Between a robot's tool flange and its bag gripper goes a disc that lets the whole gripper come off from above, past a wrist 198 mm across. The flange has an 80 mm recess 4.5 mm deep, six M10 threads on a 125 mm circle from 30°, and a 10 mm pin hole on that circle at 0°. An M20 oil drain plug closes its middle. The gripper's plate has an 80 mm recess 4 mm deep, a 10 mm pin hole at 180° on the same circle, four M10 threads on a 230 mm circle from 45°, and six 18 mm holes in line with the flange's M10 threads. On the floor of its recess stand two M6 screw heads, 6 mm high and inside a 57 mm circle. The locating pins have shanks 12 mm long. A cable holder needs an M6 thread 110 mm out at 0°. Gripper and bag weigh 110 kg, and the peak torque is 1,030 N·m. 300 a year.

Two separate screw circles solve the access. Six screws from below hold the disc to the flange and can stay there, since their heads, 16 mm across and 10 mm high, stand in the plate's 18 mm holes. Four screws from above, on the 230 mm circle, hold the gripper, and their heads stand clear of the wrist. Each of those four has to pass 1,030 / (4 × 0.115) = 2.2 kN by friction, which an M10 does.

The disc is 260 mm across, 15 mm beyond the outer circle's centres. It is 15 mm thick, enough for the pins' 12 mm shanks. Spigots of 79.96 mm centre it on both sides, 4 mm high above and 3.5 mm below, so neither reaches the bottom of its recess. The two reamed holes take pins that only fix the angle.

6061 aluminium saves payload. It is turned from a sawn slug, with a 24 mm bore opened to 60 mm from below, then drilled and reamed. The 24 mm bore lets the drain plug out once the gripper is off, and the 60 mm one leaves 3 mm over the two M6 heads.

CAD program (FreeCAD, mm):

```python
"""Adapter."""

import math
import FreeCAD as App
import Part
from FreeCAD import Vector

UP = Vector(0, 0, 1)
DOWN = Vector(0, 0, -1)


def polar(radius, angle):
    return radius * math.cos(math.radians(angle)), radius * math.sin(math.radians(angle))


def ring(diameter, count, start=0.0):
    return [polar(diameter / 2, start + 360 * k / count) for k in range(count)]


SLIP = 0.04
EDGE_BREAK = 0.5
DOWEL_D = 10
CLEAR = {3: 3.4, 4: 4.5, 5: 5.5, 6: 6.6, 8: 9, 10: 11, 12: 13.5, 14: 15.5, 16: 17.5, 24: 25}
CLAW_COMB = (110, 0)

TOOL_PILOT = 80
TOOL_BOLTS, TOOL_DOWELS = ring(125, 6, 30), ring(125, 2)


def stepped(start, *steps, lead=-1.0):
    """A run of (diameter, end) steps from `start`, chamfered at both ends; a positive lead chamfers a bore."""
    points, z = [], start
    for d, end in steps:
        points += [(d, z), (d, end)]
        z = end
    (d0, z0), *middle, (d1, z1) = points
    return [(d0 + 2 * lead, z0), (d0, z0 + abs(lead)), *middle, (d1, z1 - abs(lead)), (d1 + 2 * lead, z1)]


PILOT_DEPTH, ADAPTER_D, ADAPTER_T, ADAPTER_BOLTS = 4, 260, 15, ring(230, 4, 45)  # the whole claw comes off the adapter by four screws from above
ADAPTER_PILOTS = stepped(-ADAPTER_T - PILOT_DEPTH + 0.5, (TOOL_PILOT - SLIP, PILOT_DEPTH), lead=-0.5)
ADAPTER_RIM = [(TOOL_PILOT - SLIP, -ADAPTER_T), *stepped(-ADAPTER_T, (ADAPTER_D, 0), lead=-EDGE_BREAK), (TOOL_PILOT - SLIP, 0)]
ADAPTER_OUTSIDE = [*ADAPTER_PILOTS[:2], *ADAPTER_RIM, *ADAPTER_PILOTS[2:]]
ADAPTER_INSIDE = stepped(-ADAPTER_T - PILOT_DEPTH + 0.5, (60, 5 - ADAPTER_T), (24, PILOT_DEPTH), lead=0.5)


def turned(profile):
    """A solid of revolution about Z, from points (diameter, z)."""
    points = [Vector(d / 2, 0, z) for d, z in profile]
    face = Part.Face(Part.makePolygon(points + points[:1]))
    return face.revolve(Vector(0, 0, 0), UP, 360)


def drilled(points, d, depth):
    """What drills, taps and reamers take away."""
    return [Part.makeCylinder(d / 2, depth + 1, Vector(x, y, 1), DOWN) for x, y in points]


# every hole goes right through the plate
holes = [
    *drilled(TOOL_BOLTS + ADAPTER_BOLTS, CLEAR[10], ADAPTER_T + 2),
    *drilled([CLAW_COMB], 6, ADAPTER_T + 3),
    *drilled(TOOL_DOWELS, DOWEL_D, ADAPTER_T + 2),
]

piece = turned([*ADAPTER_OUTSIDE, *ADAPTER_INSIDE[::-1]])

result = piece.cut(holes)
Part.show(result)
```
